A toy quadcopter holds its height with an air pressure sensor on the underside of its circuit board. Draught from the rotors and cooling slots upsets the reading. Design what shields the sensor while still letting the slow change of pressure through.

Measured from the board's face, on the sensor's centre:
- Sensor: 2 x 2.5 mm, 0.95 high. Nothing may touch it.
- Facing it, a plastic pedestal with a flat rim, 5 mm inside and 7 mm outside diameter, 2.05 mm from the board. The middle is sunk a further 1 mm.

The pedestal belongs to a cover that is fitted last, blind, and may be pushed by a finger. Your part must already stay on the board by then. 100,000 a year.

Open-cell sponge does what is asked: air seeps through it slowly, but a gust doesn't get in. A ring leaves the sensor free in the middle, and the pedestal closes the ring's end.

The sensor's diagonal is 3.2 mm, so a 4 mm hole clears its corners by 0.4 mm. The outside is 7 mm, like the pedestal, which leaves a wall of 1.5 mm. At 3 mm thick the ring is squeezed by 0.95 mm, about a third. That takes up tolerances in the blind fit and keeps the end shut.

I cut it on a steel-rule die from self-adhesive sheet, so it sticks to the board before the cover goes on.

The part in FreeCAD (millimetres):

```python
"""Barometer pad."""

import FreeCAD as App
import Part
from FreeCAD import Vector

BAROMETER_PAD_D, BAROMETER_PAD_HOLE, BAROMETER_PAD_T = 7, 4, 3  # a ring of open-cell sponge round the sensor: it passes the pressure and stops the draught

pad = Part.makeCylinder(BAROMETER_PAD_D / 2, BAROMETER_PAD_T)
hole = Part.makeCylinder(BAROMETER_PAD_HOLE / 2, BAROMETER_PAD_T + 2, Vector(0, 0, -1))
pad = pad.cut(hole)

result = pad
Part.show(result)
```
